A high-voltage component needs its type, rating and serial number where a technician can read them.

- It goes on a glazed ceramic cylinder, 87 mm in diameter and 34 mm high, with a metal terminal at each end.
- Up to 7.5 kV stands along the cylinder. The label must not conduct, and at least 6 mm of bare glaze must remain at each end.
- Four lines of 2.5 mm lettering, readable from one side without turning the unit: no wider than 30 mm.
- Surface from -55 to 125 °C, wiped with alcohol.

Metal foil would shorten the insulating path, so the label is polyester film with adhesive. At 0.1 mm thick it bends round the 87 mm cylinder with a strain of only 0.1 / 87, about 0.1%, and has little tendency to spring off.

The height is 18 mm. Four lines of 2.5 mm lettering take 10 mm and leave the rest for spacing and margins. Centred on the ceramic, it leaves 8 mm of glaze bare at each end. The width is 25.4 mm seen from the front, a small enough part of the curve to read from one side.

It is die-cut from sheet, with 1 mm corner radii, since a square corner is the first place to lift when wiped.

CAD program (CadQuery, mm):

```python
"""Label."""

import cadquery as cq

INSULATOR_D = 87
LABEL_W, LABEL_H, LABEL_T, LABEL_R = 25.4, 18, 0.1, 1


def ring(outside, bore, height, z=0):
    return (
        cq.Workplane("XY", origin=(0, 0, z))
        .circle(outside / 2)
        .circle(bore / 2)
        .extrude(height)
    )


outline = (
    cq.Workplane("XZ")
    .rect(LABEL_W, LABEL_H)
    .extrude(INSULATOR_D)
    .edges("|Y")
    .fillet(LABEL_R)
)

label = ring(INSULATOR_D + 2 * LABEL_T, INSULATOR_D, 2 * LABEL_H, -LABEL_H).intersect(outline)

result = label
```
